The lid of a 7 bar glue tank is held shut by one swinging M10 eye bolt of grade 8.8, zinc plated, which carries up to 6 kN. Design what the operator turns by hand to close and release it, without tools, at every cartridge change. It bears in a round seat in the aluminium lid, 26.5 mm wide and sunk 4 mm, which stops the bolt from swinging out until the lid has vented. A 12 mm slot for the bolt runs across the seat, so only the areas in front of and behind the bolt carry load. The bolt's end stands 19 mm above the seat. A steel pin, 8 mm thick and 70 mm long, is at hand as a cross handle. One for each of 300 feeders a year.

The seat sets the diameter: 26 mm, which leaves 0.25 mm a side. On the two areas beside the slot the nut has about 200 mm² to bear on, so 6 kN gives 30 MPa, which the aluminium lid stands.

The M10 thread is 24 mm deep, so the bolt's 19 mm all engage and its end never bottoms. To leave the 4 mm seat the nut needs 4 / 1.5 = 2.7 turns, which is the delay that lets the lid vent.

The nut is 70 mm tall, with the pin pressed through 63 mm up. Hands then turn it 59 mm above the lid. With 60 N at each end of the pin it gets about 4 N m, enough to seat the lid; the air then loads the bolt.

It is turned from 303 bar, which needs no plating that hands would wear off, and runs on a zinc-plated bolt without the galling of stainless on stainless.

CAD program (CadQuery, mm):

```python
"""Clamp nut."""

import cadquery as cq

G18, G14 = 9.73, 13.16  # ISO 228 pipe threads G1/8 and G1/4, here only as entries in the pitch table; the nut has neither
PITCH = {3: 0.5, 4: 0.7, 5: 0.8, 6: 1, 8: 1.25, 10: 1.5, 20: 1.5, 24: 2, G18: 0.907, G14: 1.337}
LEAD_IN = 0.5
NUT_HIGH = 70
TOMMY_Z = 63


def drilled(body, place, d, deep):
    return body.cut(place.circle(d / 2).extrude(deep))


def tapped(body, place, d, deep):
    """A blind thread, with the core hole three pitches deeper. A thread right through is drilled() at its major diameter."""
    body = drilled(body, place, d, deep)
    return drilled(body, place, round(d - PITCH[d], 1), deep + 3 * PITCH[d])


TOMMY_HOLE = 7.98  # ISO 2338 pin, 8 m6, pressed in
NUT_OUTSIDE = [(12.5, 0), (13, LEAD_IN), (13, NUT_HIGH - 1), (12, NUT_HIGH)]

part = (
    cq.Workplane("XZ")
    .polyline([(0, 0), *NUT_OUTSIDE, (0, NUT_HIGH)])
    .close()
    .revolve(360, (0, 0, 0), (0, 1, 0))
)
part = tapped(part, cq.Workplane("XY"), 10, 24)
part = drilled(part, cq.Workplane("YZ", origin=(-14, 0, TOMMY_Z)), TOMMY_HOLE, 28)

result = part
```
